- Three of these go across each kiosk between ceiling and roof, at the front, middle and rear of the roof; 360 a year.
- Ends: each meets the flat inner side of a steel roof beam, 80 mm high and 40 mm wide. The two inner sides are 1417 mm apart.
- Above: the roof sheet rests on it. Below the front two, the ceiling sheet lies against the beam, 80 mm lower.
- The ceiling is held from below by M4 screws at 200 and 620 mm either side of the middle. At one beam the ceiling ends under the beam's centre line, so the screw row lies 10 mm in front of that line.
- Cables for camera, lamps and door switches cross the middle one from front to rear, and the lamps' cable crosses the front one too, 560 mm right of the middle at mid-height, through bushes made for a 20 mm hole.
- The upper lock cams of the two rear doors turn up against the inner side of the rear one and overlap it by 14 mm. The locks' length suits a beam 40 mm wide.
- Load: about 100 N spread along it.
- The inside can't be reached once it is welded in.

Roof and ceiling fix the height at 80 mm and the door locks the width at 40 mm, so I use 80 x 40 x 2 mm S235 box tube on edge, sawn to 1417 mm. The load hardly matters: with its own weight it carries about 150 N and sags 0.07 mm.

The ceiling's screws need threads in a 2 mm wall that can't be reached from behind. Four 6 mm holes in the bottom wall take blind rivet nuts, 10 mm in front of the centre line. One 20 mm hole goes through both side walls at 560 mm for the cables; a bush on each side covers the edge.

All three beams get the same holes, though not every position uses them. One drawing and one drill template cost less trouble than two kinds of beam. The holes are drilled after welding, which keeps the frame's distortion out of their pitch, and the beam is then powder coated with the frame.

The part in OpenSCAD (millimetres):

```openscad
// Cross beam, drawn about its middle: +z is the kiosk's right, +y is up and -x is the front.

$fn = 96;

SIDE = 750;
SHEET = 1.5;
// frame tube
TUBE = 40;
TUBE_WALL = 2;
BEAM = 80;
HALF = TUBE / 2;
POST_X = SIDE - SHEET - HALF;
INNER_X = POST_X - HALF;
// the ceiling's screws: places along the beam, and distance in front of its centre line
SHEET_SCREW_X = [-620, -200, 200, 620];
SHEET_SCREW_Y = 10;
ROOF_WAY_X = 560;
RIVET_NUT_M4 = 6;
WAY = 20;
eps = 0.01;

module rounded_rectangle(w, h, r) {
    offset(r = r)
        square([w - 2 * r, h - 2 * r], center = true);
}

module box_tube(w, h, z0, z1, wall = TUBE_WALL) {
    translate([0, 0, z0])
        linear_extrude(height = z1 - z0)
            difference() {
                rounded_rectangle(w, h, 2 * wall);
                rounded_rectangle(w - 2 * wall, h - 2 * wall, wall);
            }
}

difference() {
    box_tube(TUBE, BEAM, -INNER_X, INNER_X);

    // Holes through one wall of a tube.
    for (x = SHEET_SCREW_X)
        translate([-SHEET_SCREW_Y, -BEAM / 2 - eps, x])
            rotate([-90, 0, 0])
                cylinder(d = RIVET_NUT_M4, h = TUBE_WALL + 2 * eps);

    translate([-HALF - eps, 0, ROOF_WAY_X])
        rotate([0, 90, 0])
            cylinder(d = WAY, h = TUBE + 2 * eps);
}
```
